The rear body of a display insect rises and falls about a hinge at its waist. This part is its backbone.

Positions are measured from the hinge's axis, back and up:
- The hub is 55 mm in diameter and 33.6 mm long, and is welded on.
- A 16 mm stop pin crosses at 180 mm and a 12 mm spring post at 365 mm, both level with the axis and held on both sides.
- Cross rods for the foam's cage rest on top, 12.5 mm up, the last one at 720 mm.
- A 6 mm plate for the lifting drive is welded to the left side, centred 238 mm back.
- The hinge's fixed cheeks are 40 mm apart and reach back past the stop pin.
- A visitor may lean on the tail with 400 N, 1,030 mm back. The stop pin then lands on the cheeks. No set is allowed.

20 are made a year.

The lean bends the beam most at the stop pin: 400 × 0.85 = 340 N·m. A tall, closed section suits this, so it is rectangular tube, 40 mm high, 25 mm wide and 2 mm thick. Less the pin's holes, about 1,800 mm³ remain, and the stress is 190 MPa. Mild steel yields at 235.

The width leaves 7.5 mm to each cheek. The top lies 12.5 mm above the axis, where the cross rods rest, and the tube ends at 735 mm, just past the last one.

The front is coped to the hub's 55 mm, so the weld follows the curve and the lower wall runs on beneath the hub. The pin and post pass through both side walls and can be welded at each. Coping and drilling share one jig, which holds the distances from the hinge.

CAD program (CadQuery, mm):

```python
"""Beam."""

import cadquery as cq

TUBE_CORNER = 4
BEAM, BEAM_HIGH, BEAM_WALL, BEAM_TOP, BEAM_START, BEAM_END = 25, 40, 2, 12.5, 10, 735
WAIST_HUB = 55
STOP_PIN = 16
STOP_X = 180
SPRING_FOOT = 365
SPRING_POST = 12


def rounded_bar(width, high, radius):
    return (
        cq.Workplane("YZ", origin=(BEAM_START, 0, BEAM_TOP - BEAM_HIGH / 2))
        .rect(width, high)
        .extrude(BEAM_END - BEAM_START)
        .edges("|X")
        .fillet(radius)
    )


beam = rounded_bar(BEAM, BEAM_HIGH, TUBE_CORNER).cut(
    rounded_bar(BEAM - 2 * BEAM_WALL, BEAM_HIGH - 2 * BEAM_WALL, TUBE_CORNER - BEAM_WALL)
)
for x, d in ((0, WAIST_HUB), (STOP_X, STOP_PIN), (SPRING_FOOT, SPRING_POST)):  # coped to the hub; pin and post pass both walls
    beam = beam.cut(cq.Workplane("XZ", origin=(x, 0, 0)).circle(d / 2).extrude(BEAM, both=True))

result = beam
```
